A robot's cables rise through the middle of its base reducer, which is full of oil. We need the standing tube that keeps the two apart. Heights are from the tube's lower end.

- The tube stands in a cast-iron deck, in a 100 mm bore from 0 to 25.
- A gear with a 106 mm bore turns round it above the deck.
- A shaft seal 100 × 120 × 12 sits in the turning column from 201 to 213, its lip at about 202. The tube is pushed through the seal when foot and column are joined, and the column swings at up to 123°/s.
- An acetal bush snaps into each end. It has an 88.65 mm spigot, an 89.7 mm bead 24 mm in from its collar, and a 94 mm collar.

The cables put no real load on it. Volume: 1,000 a year.

The outside does two jobs, a press fit below and a seal track above, and both are 100 mm. One straight cylinder of 100.08 mm therefore serves both: it is 0.08 mm tight in the deck and runs 3 mm clear of the gear.

It is turned from S355 tube. The seal rubs at only 0.1 m/s (20.5 rpm on 100 mm), so the track needs no hardening. It does need plunge grinding after turning, from 195 to 207, to Ra 0.2 to 0.8: the column swings both ways, and the spiral that a turning tool leaves would carry oil out under the lip on one of them.

The tube is 216 mm long. Its last 9 mm taper to 93 mm, which spreads the seal's lip as the tube goes in. The cylinder ends at 207, so the lip at 202 still runs on full diameter.

The bore is 88.9 mm, which leaves a wall of 5.6 mm. Each end has a groove of 90 mm diameter, 4 mm wide, starting 23.8 mm in. The bush's bead is squeezed by 0.8 mm on its way through the bore and springs out there, so no screws stand near the cables.

The model, in CadQuery:

```python
"""Cable tube."""

import cadquery as cq

EDGE = 0.5
TIGHT = 0.02
TUBE_LONG = 216
TUBE_BORE = 88.9
BEAD_AT = 24
BEAD_GROOVE = (90, 4)
BEAD_PLAY = 0.2

outside = (100 + 4 * TIGHT) / 2
inside = TUBE_BORE / 2

piece = (
    cq.Workplane("XZ")
    .polyline([
        (inside + EDGE, 0),
        (outside - EDGE, 0),
        (outside, EDGE),
        (outside, TUBE_LONG - 9),
        (93 / 2, TUBE_LONG),  # its cone leads the seal's lip on
        (inside + EDGE, TUBE_LONG),
        (inside, TUBE_LONG - EDGE),
        (inside, EDGE),
    ])
    .close()
    .revolve(360, (0, 0, 0), (0, 1, 0))
)

d, width = BEAD_GROOVE
for z in (BEAD_AT - BEAD_PLAY, TUBE_LONG - BEAD_AT + BEAD_PLAY - width):
    piece = piece.cut(cq.Workplane("XY", origin=(0, 0, z)).circle(d / 2).extrude(width))

result = piece
```
